Please design the cover that closes the electronics chamber at the back of a servo motor. Take the chamber's end face as the datum.

The chamber is a round bore of 89.5 mm in an aluminium casting whose rim is 96.3 across. A flat rubber gasket of the same bore and outside, 1.5 thick when free, lies on the rim and should end up about 1.2 thick all round. Six M4 threads, 8 deep, stand on a 104 circle at 60° steps, in bare metal.

The cover must keep out water jets and be earthed to the casting without a wire. With its screw heads it may stand up to 12 mm behind the datum. It carries no load beyond the gasket's push. The chamber reaches about 90 °C. Yearly need: 6,000.

The gasket's squeeze should not depend on how hard someone turns a screw. Each of the six ears therefore has a pad, 6.4 mm across and 1.2 high, that lands on the casting and stops the gasket at 1.2, a squeeze of 20 %. The pads stay free of paint and so earth the cover.

Die-cast A380 gives pads, ears and cored screw holes in one shot, with no machining. The wall is 2 mm, with a shallow raised top 7 mm above the datum. M4 heads on the ears reach 9.7.

A lip reaches 2.5 into the chamber with 0.5 of play at its root. It guides the cover on until the screws are in, and keeps the gasket from creeping inward. The holes widen from 4.5 to 4.9 so that the core pins draw. A small lug at one side takes the gate.

The part in build123d (millimetres):

```python
"""Rear cover. Its origin is on the chamber's end face. The pads at the ears land on the casting and set the gasket's squeeze."""

from math import cos, radians, sin, tan
from build123d import *

stepped_end = 220
shield_end = 307
body_d = 98.4
body_draft = 0.7
chamber_d = 89.5
ear_circle = 104
ears = 6
ear_d = 7.2
ear_root = 6
gasket_t = 1.2
cover_t, cover_wall, cover_lip, cover_pad_d, gate_pad, body_end = 4.5, 2, 2.5, 6.4, (49, 14), 314
clear = {3: 3.4, 4: 4.5}
LOW = (Align.CENTER, Align.CENTER, Align.MIN)


def slope(degrees):
    return tan(radians(degrees))


def polar(r, degrees):
    return (r * cos(radians(degrees)), r * sin(radians(degrees)))


def outline(points, plane=Plane.XY):
    """A face through the points (u, v) or (u, v, corner radius)."""
    with BuildSketch(plane) as face:
        Polygon(*[p[:2] for p in points], align=None)
        for radius in {p[2] for p in points if len(p) > 2}:
            spots = [Vector(p[:2]) for p in points if p[2:] == (radius,)]
            fillet([v for v in face.vertices() if any((Vector(v) - s).length < 1e-6 for s in spots)], radius)
    return face.sketch


def half(points):
    """The half section (r, z) of a round piece."""
    return outline(points, Plane.XZ)


ear_angles = [90 + 360 / ears * k for k in range(ears)]  # the first lies on +Y
ear_holes = [polar(ear_circle / 2, a) for a in ear_angles]


def body_r(z):
    return body_d / 2 - (z - stepped_end) * slope(body_draft)


cover_r = body_r(shield_end)
cover_top = body_end - shield_end

lip_r = chamber_d / 2 - 0.5
with BuildPart() as cover:
    with BuildSketch(Plane.XY.offset(gasket_t)):
        Circle(cover_r)
        for a in ear_angles:
            with Locations(polar((ear_circle - ear_root) / 2, a)):
                SlotCenterToCenter(ear_root, ear_d + 0.6, rotation=a)
        Rectangle(*gate_pad, align=(Align.MAX, Align.CENTER))
    extrude(amount=cover_t, taper=3)
    with Locations((0, 0, gasket_t)):
        Cylinder(lip_r - 1, cover_t, align=LOW, mode=Mode.SUBTRACT)
    revolve(half([(0, cover_top), (lip_r - 1.5, cover_top, 1), (lip_r, gasket_t + cover_t), (lip_r + 1, gasket_t + cover_t), (lip_r + 1, gasket_t), (lip_r, gasket_t, 0.5), (lip_r - 0.3, -cover_lip, 0.5), (lip_r - cover_wall, -cover_lip, 0.5), (lip_r - cover_wall - 0.5, cover_top - cover_wall, 1.5), (0, cover_top - cover_wall)]), Axis.Z)
    with Locations(*ear_holes):
        Cone(cover_pad_d / 2, cover_pad_d / 2 + 0.1, gasket_t, align=LOW)
        Cone(clear[4] / 2, clear[4] / 2 + 0.2, gasket_t + cover_t, align=LOW, mode=Mode.SUBTRACT)

result = cover.part
```
